The cover under a drone's left wing closes the servo bay and also carries the servo, so that both come out together; 40 are needed a year. With the servo's output shaft as datum (x along the shaft, y aft, z up), the case fills x 4 to 42, y -10 to 30 and z ±10 mm, its lugs' rear faces lie at x 15.5 with screw holes at y -14 and 34, z ±5, and the bay's frame has a flat underside at z -20, an opening of 59 x 63 mm and M3 threads on a 50 x 72 mm pattern, both centred on x 21, y 9. An arm 3 mm thick and 30 mm long swings at x 0, 30° one way from straight down and 20° the other, must reach the open air below, and pushes with up to 117 N in the rain and propeller wash.

Carrying the servo on the cover means that, once the pushrod is off, four screws free both, and nobody has to reach into the wing. Plate and posts come out as one piece in sintered PA12.

The plate is 66 x 82 mm. Its rim is 1.6 mm thick, with 3.4 mm holes for the frame's screws; inside the frame's opening it is 6.6 mm thick. A slot of 36 x 5 mm lets the arm through: at 30° the arm's edge is about 17 mm from the middle, inside the slot's 18 mm.

Two posts, 10 x 8 mm and 24 mm tall, stand on the thick part behind the servo's lugs. They clear the case by 0.2 mm and pass through the frame's opening. Each has two 2.3 mm holes for tapping screws. The arm's push gives each post about 58 N at 15 mm above the thick part, or 880 N mm / 107 mm³ = 8 MPa. The arm's offset from the posts also twists and tilts the servo, which can double that; in the posts, PA12 still bears it.

A plate of 1.6 mm throughout does not. The push then stands 20 mm above it, and each post passes 1,170 N mm into 1.6 mm of PA12: even if a width of 20 mm both fore and aft of the post's foot shares it, that is 1,170 / (2 x 20 x 1.6² / 6) = 69 MPa, before any doubling, and PA12 breaks at about 48 MPa. So the plate is thickened upward to 6.6 mm over 58 x 62 mm with corners of 3 mm radius, and the slot is cut through. The thick part has 0.5 mm of room all round in the frame's opening, and clears the case by 5 mm. It ends within 4 mm outside the posts, so only the side between them counts: even with the full 1,170 N mm, that is 1,170 / (20 x 6.6² / 6) = 8 MPa, or 16 MPa when doubled.

The part in OpenSCAD (millimetres):

```openscad
// Left servo cover.

$fn = 96;
eps = 0.01;

HORN_T = 3;
SERVO_LUG_X = 13;
SERVO_HOLES = [for (y = [-14, 34], z = [-5, 5]) [y, z]];  // standard servo: 40 x 20, holes 48 x 10
COVER_Z = -20;
COVER = [66, 82];
COVER_T = 1.6;
COVER_MIDDLE = [21, 9];
COVER_SCREWS = [50, 72];
COVER_PAD = [58, 62];  // thickens the plate under the posts, inside the frame's opening
PAD_T = 5;

function corners(size, middle = [0, 0]) =
    [for (j = [-1, 1], i = [-1, 1]) middle + [i * size[0] / 2, j * size[1] / 2]];

module rounded_rectangle(size, r) {
    offset(r = r) square(size - [2 * r, 2 * r], center = true);
}

module horn_slot(length, width) {
    hull()
        for (j = [-1, 1])
            translate([0, j * (length - width) / 2]) circle(d = width);
}

module plate() {
    translate([0, 0, COVER_Z - COVER_T])
        linear_extrude(COVER_T)
            difference() {
                translate(COVER_MIDDLE) rounded_rectangle(COVER, 5);
                for (p = corners(COVER_SCREWS, COVER_MIDDLE))
                    translate(p) circle(1.7);
            }
}

module pad() {
    translate([COVER_MIDDLE[0], COVER_MIDDLE[1], COVER_Z - eps])
        linear_extrude(PAD_T + eps)
            rounded_rectangle(COVER_PAD, 3);
}

module posts() {
    for (y = [-14.2, 34.2])
        translate([SERVO_LUG_X + 2.5, y - 4, COVER_Z])
            cube([10, 8, 9 - COVER_Z]);
}

module left_servo_cover() {
    difference() {
        union() {
            plate();
            pad();
            posts();
        }
        translate([0, 0, COVER_Z - COVER_T - eps])
            linear_extrude(COVER_T + PAD_T + 2 * eps)
                horn_slot(36, HORN_T + 2);
        for (p = SERVO_HOLES)
            translate([SERVO_LUG_X, p[0], p[1]])
                rotate([0, 90, 0])
                    cylinder(r = 1.15, h = 14);
    }
}

left_servo_cover();
```
